- Clear infill for the upper window of a guard door or fixed wall leaf round a robot arm.
- Datum: the window's centre. The window is 530 mm wide and 607 mm high, in 2 mm steel; its top edge sags by 18 mm in the middle.
- Ten M5 studs stand on the steel: at x = -230, 0 and 230 on y = ±319.5, and at x = ±276 on y = ±106.5.
- The nuts have a 7 mm sleeve that bears on the steel, made as long as the pane is thick, and a 20 mm flange.
- A sign begins 35 mm above the window's top edge.
- Impact to design for: a 12 kg part flung at 7.4 m/s, 330 J; the robot's speed will be limited to what the pane is proven to hold.
- Indoors, 10 to 40 °C, splashes; people must see through it.
- 240 a year.

The pane must stay whole when hit, so it is polycarbonate; glass would shatter. I choose 5 mm sheet, and the 330 J case still has to be proven by test.

A router cuts the outline and holes in one clamping. The outline is a plain rectangle, 580 x 667 mm with 15 mm corners. It laps the steel by 25 mm at the sides and 30 mm above and below, so the sagging edge needs no shaped pane, and 5 mm remain to the sign.

Polycarbonate grows about 0.053 mm per metre and kelvin more than steel. The farthest stud is 394 mm from the centre: over 30 K that makes 0.6 mm. Holes of 9 mm round the 7 mm sleeves give 1 mm each way. The 20 mm flanges still cover 5.5 mm of pane round each hole. Each hole's centre lies 14 mm from the edge, which leaves 9.5 mm of material.

The part in build123d (millimetres):

```python
"""Upper pane. The origin is the middle of the door or leaf, 421.5 mm below the window's centre; z = 0 is the face that lies on the steel."""

import math
from functools import cache
from build123d import *

PANE_T, PANE_LAP, PANE_SIDE, PANE_HOLE = 5, 30, 25, 9  # wide holes let the polycarbonate grow
STUD_X, STUD_OUT, STUD_ASIDE, STUD_PITCH = 230, 16, 11, 250  # studs hold a pane on all four sides, so far apart at most
LEAF_WINDOW_W = 530
LOWER_WINDOW = (-827, -112)
UPPER_WINDOW = (118, 725)
CUT = Mode.SUBTRACT
UP = (Align.CENTER, Align.CENTER, Align.MIN)
CENTRE = ((0, 0),)


def pair(width, x=0, y=0):
    return [(x - width / 2, y), (x + width / 2, y)]


def boss(diameter, start, end, at=CENTRE, plane=Plane.XY, mode=Mode.ADD):
    """Cylinders between two heights over a plane."""
    with Locations(*[plane.location * Pos(x, y, min(start, end)) for x, y in at]):
        Cylinder(diameter / 2, abs(end - start), align=UP, mode=mode)


def bore(diameter, start, end, at=CENTRE, plane=Plane.XY):
    boss(diameter, start, end, at, plane, CUT)


def stud_rows(low, high):
    """Under and over a window."""
    return [(x, y) for y in (low - STUD_OUT, high + STUD_OUT) for x in (-STUD_X, 0, STUD_X)]


def studs_of(width, low, high):
    span = high - low + 2 * STUD_OUT
    gaps = math.ceil(span / STUD_PITCH)
    return stud_rows(low, high) + [spot for k in range(1, gaps) for spot in pair(width + 2 * STUD_ASIDE, y=low - STUD_OUT + k * span / gaps)]


LEAF_WINDOWS = ((LEAF_WINDOW_W, *LOWER_WINDOW), (LEAF_WINDOW_W, *UPPER_WINDOW))


def pane(width, low, high):
    with BuildPart() as sheet:
        with BuildSketch():
            with Locations((0, (low + high) / 2)):
                RectangleRounded(width + 2 * PANE_SIDE, high - low + 2 * PANE_LAP, 15)
        extrude(amount=-PANE_T)
        bore(PANE_HOLE, 0, -PANE_T, studs_of(width, low, high))
    return sheet.part


@cache
def make_upper_pane():
    return pane(*LEAF_WINDOWS[1])


result = make_upper_pane()
```
